A drone's rotor arm is a tube of 28 mm outside and 26 mm bore, bonded into a socket. Two short screws back up the bond, and the tube's wall is too thin to thread. Design the piece inside the tube that receives them. Datum: the tube's root end.

- Two M3 screws enter radially from opposite sides, 13 mm from the datum. Their tips stop 9.3 mm from the tube's axis.
- It is bonded in the bore, flush with the root end.
- A cable plug, 18.0 mm across its corners, must pass through in both directions. It arrives from the far end of the tube, unseen.
- If the bond fails, the screws must keep the tube from pulling out under 100 N.
- Vibration from the rotor; damp air.
- Yearly need: 1,200.

The plug and the tube leave only a thin ring between them. A bore of 18.5 mm passes the 18.0 mm plug, and 25.9 mm outside leaves 0.05 mm all round for adhesive. That makes a wall of 3.7 mm.

Screws whose tips stop 9.3 mm from the axis are 6 mm long and would have about 3.6 mm of thread, seven turns. But their tips stop only 0.05 mm outside the bore, and a 6 mm screw may be 0.24 mm over its length, so a tip could stand 0.19 mm into the bore and cut the leads. I therefore ask the arm's designer for M3 screws 5 mm long. Their tips stop 10.3 mm from the axis, and at least 0.8 mm outside the bore if a screw is as much over its length. That leaves about 2.6 mm of thread, five turns; the tube's own 1 mm wall would give two.

I turn it from 7075 bar, whose strength suits short threads, and drill and tap both sides across in a jig. It is 19 mm long, which leaves 6 mm beyond the screws.

The far end of the bore flares to 22.5 mm over the last 2 mm. That alone does not let in a plug drawn down the tube: its corners slide on the tube's wall, 13 mm from the axis, and the flare's mouth reaches only 11.25 mm, so they stop against the insert's end. The plug is therefore drawn in by a cord through the bore, tied to the tip of a tapered nose on the plug's front, 20 mm long, so that the tip runs into the bore. At its back the nose has the plug's own outline, so that it covers the corners and still passes the bore. The outer edge at that end is chamfered to enter the tube.

The root end of the bore has the same flare, to 22.5 mm over 2 mm. On a square edge there, a plug on its way back out would catch, and the leads could chafe.

The model, in CadQuery, is of the insert alone:

```python
"""Tube insert. Bonded in the tube's root, it takes the two short tube screws and leaves the cable way free"""

import cadquery as cq

TUBE_SCREW_X = 24
TUBE_START = 11
EDGE = 0.5
INSERT_D, INSERT_BORE, INSERT_L = 25.9, 18.5, 19


def lathed(profile):
    """A piece turned about z from its half section, as (diameter, z)."""
    return (
        cq.Workplane("XZ")
        .polyline([(d / 2, z) for d, z in profile])
        .close()
        .revolve(360, (0, 0, 0), (0, 1, 0))
    )


INSERT_PROFILE = [(INSERT_D - 2 * EDGE, INSERT_L), (INSERT_D, INSERT_L - EDGE), (INSERT_D, 0)]
INSERT_WAY = [(INSERT_BORE + 4, 0), (INSERT_BORE, 2), (INSERT_BORE, INSERT_L - 2), (INSERT_BORE + 4, INSERT_L)]  # flared at both ends for the plug and its leads

blank = lathed(INSERT_PROFILE + INSERT_WAY)
screw_holes = (
    cq.Workplane("YZ")
    .moveTo(0, TUBE_SCREW_X - TUBE_START)
    .circle(1.5)
    .extrude(INSERT_D, both=True)
)

result = blank.cut(screw_holes)
```
